- Closes the rescue opening at the rear of a motor. Someone with a plain blade must be able to take it out and put it back, at about 5 N m.
- Datum: shaft axis, z = 0 at the end face of the opening's boss, outward positive.
- Boss: 37 mm outside; bore 32 mm down to z = -6, then thread M30 x 1.5 to z = -17.
- Seal: O-ring 28.5 x 2 in the 32 mm bore, IP65 against dust and spray.
- Inside: the shaft's end, 13.6 mm across, reaches z = -5.5 and turns at 4,100 rpm. The cap must never touch it.
- Room behind: 36 mm.
- 12,000 a year.

Everything but the slot is round about one axis, so the cap is turned from bar. Free-cutting steel keeps the cycle short and gives the slot firm edges for the blade.

The shaft reaches right through the thread, so the cap is hollow: a 22 mm bore clears the turning end by 4.2 mm all round. The drill's cone still leaves 2.5 mm of steel under the slot.

The O-ring sits between head and thread, on a 31.9 mm land in the 32 mm bore. Its groove leaves 1.55 mm for the 2 mm cord, a squeeze of 22%. A 3 mm relief behind the land lets the threading tool run out. The thread ends at z = -16, 1 mm before the boss's thread does.

The head has a 35.5 mm waist under a 38 mm rim. The slot is 17 long, 1.5 wide and 2 deep. In all, the head stands 9.5 mm out of the boss.

CAD program (CadQuery, mm):

```python
"""Cap. A screw plug for the rescue opening; its seat is z = 0."""

import math
import cadquery as cq

DRILL_POINT = 140
GLAND_W = 2.7
GLAND_DEPTH = 1.55
GLAND_FROM = 1.5
CAP_THREAD = 30
CAP_REACH = 16
CAP_SEAL_D, CAP_SEAL_L = 32, 6
CAP_WAIST_D, CAP_WAIST_H, CAP_D, CAP_RIM_H, CAP_H = 35.5, 3.5, 38, 7, 9.5
CAP_BORE, CAP_BORE_TOP = 22, 1
CAP_SLOT_L, CAP_SLOT_W, CAP_SLOT_DEPTH, CAP_SLOT_ANGLE = 17, 1.5, 2, 55


def point_height(d):
    return d / 2 / math.tan(math.radians(DRILL_POINT / 2))


CAP_DOME_R = ((CAP_D / 2 - 1) ** 2 + (CAP_H - CAP_RIM_H) ** 2) / (2 * (CAP_H - CAP_RIM_H))
CAP_LAND_D, CAP_GLAND_D = CAP_SEAL_D - 0.1, CAP_SEAL_D - 2 * GLAND_DEPTH
CAP_RELIEF_D, CAP_RELIEF_W, CAP_LAND_L = CAP_THREAD - 2.3, 3, CAP_SEAL_L - 0.3

thread_r, land_r, gland_r, relief_r, land_end = CAP_THREAD / 2, CAP_LAND_D / 2, CAP_GLAND_D / 2, CAP_RELIEF_D / 2, -CAP_LAND_L
dome_x = (CAP_D / 2 - 1) / 2
dome_z = CAP_H - CAP_DOME_R + math.sqrt(CAP_DOME_R ** 2 - dome_x ** 2)

cap = (
    cq.Workplane("XZ")
    .polyline([
        (0, CAP_H), (0, CAP_BORE_TOP + point_height(CAP_BORE)), (CAP_BORE / 2, CAP_BORE_TOP), (CAP_BORE / 2, -CAP_REACH), (thread_r - 1.2, -CAP_REACH), (thread_r, 1.2 - CAP_REACH),
        (thread_r, land_end - CAP_RELIEF_W), (relief_r, land_end - CAP_RELIEF_W), (relief_r, land_end), (land_r, land_end),
        (land_r, -GLAND_FROM - GLAND_W), (gland_r, -GLAND_FROM - GLAND_W), (gland_r, -GLAND_FROM), (land_r, -GLAND_FROM), (land_r, 0),
        (CAP_WAIST_D / 2, 0), (CAP_WAIST_D / 2, CAP_WAIST_H), (CAP_D / 2 - 0.5, CAP_WAIST_H), (CAP_D / 2, CAP_WAIST_H + 0.5), (CAP_D / 2, CAP_RIM_H - 1), (CAP_D / 2 - 1, CAP_RIM_H),
    ])
    .threePointArc((dome_x, dome_z), (0, CAP_H))
    .close()
    .revolve(360, (0, 0, 0), (0, 1, 0))
)

slot = (
    cq.Workplane("XY", origin=(0, 0, CAP_H - CAP_SLOT_DEPTH))
    .slot2D(CAP_SLOT_L, CAP_SLOT_W, CAP_SLOT_ANGLE)
    .extrude(CAP_SLOT_DEPTH + 1)
)

result = cap.cut(slot)
```
